This is the cross handle of a drill chuck's key.
- It sits square across the end of a 10.5 mm steel shank, in a round hollow of 3 mm radius and 0.8 mm depth, and is fixed there for good.
- The user must be able to put 8 N m on the shank by pushing one end of the handle, with no more than 200 N.
- The other end needs about 20 mm beyond the shank's side for a thumb.
- It must not stay bent after that load.
- Bare hands, grease, toolbox.
- One per key, 200,000 keys a year.

For 8 N m at 200 N the long arm must be at least 40 mm. I make it 48 mm, which brings the push down to 167 N. The thumb's side takes 26 mm from the shank's axis, so the bar is 74 mm long. Centred, the same bar would need 216 N.

Drawn wire of 5.5 mm drops into the 3 mm radius hollow and touches along its floor, where it can be resistance-welded. Bending at the shank's axis is 8,000/(π × 5.5³/32) = 490 MPa. Normalised C45 would stay bent, so the bar is hardened after welding, together with the shank, and blackened.

A plain rod needs only cropping. Both ends get a 0.4 mm chamfer so they don't cut the hand.

CAD program (CadQuery, mm):

```python
"""Key bar."""

import cadquery as cq

BAR_D = 5.5
BAR_L = 74
BAR_CHAMFER = 0.4

result = (
    cq.Workplane("XY")
    .circle(BAR_D / 2)
    .extrude(BAR_L)
    .edges("%CIRCLE")
    .chamfer(BAR_CHAMFER)
)
```
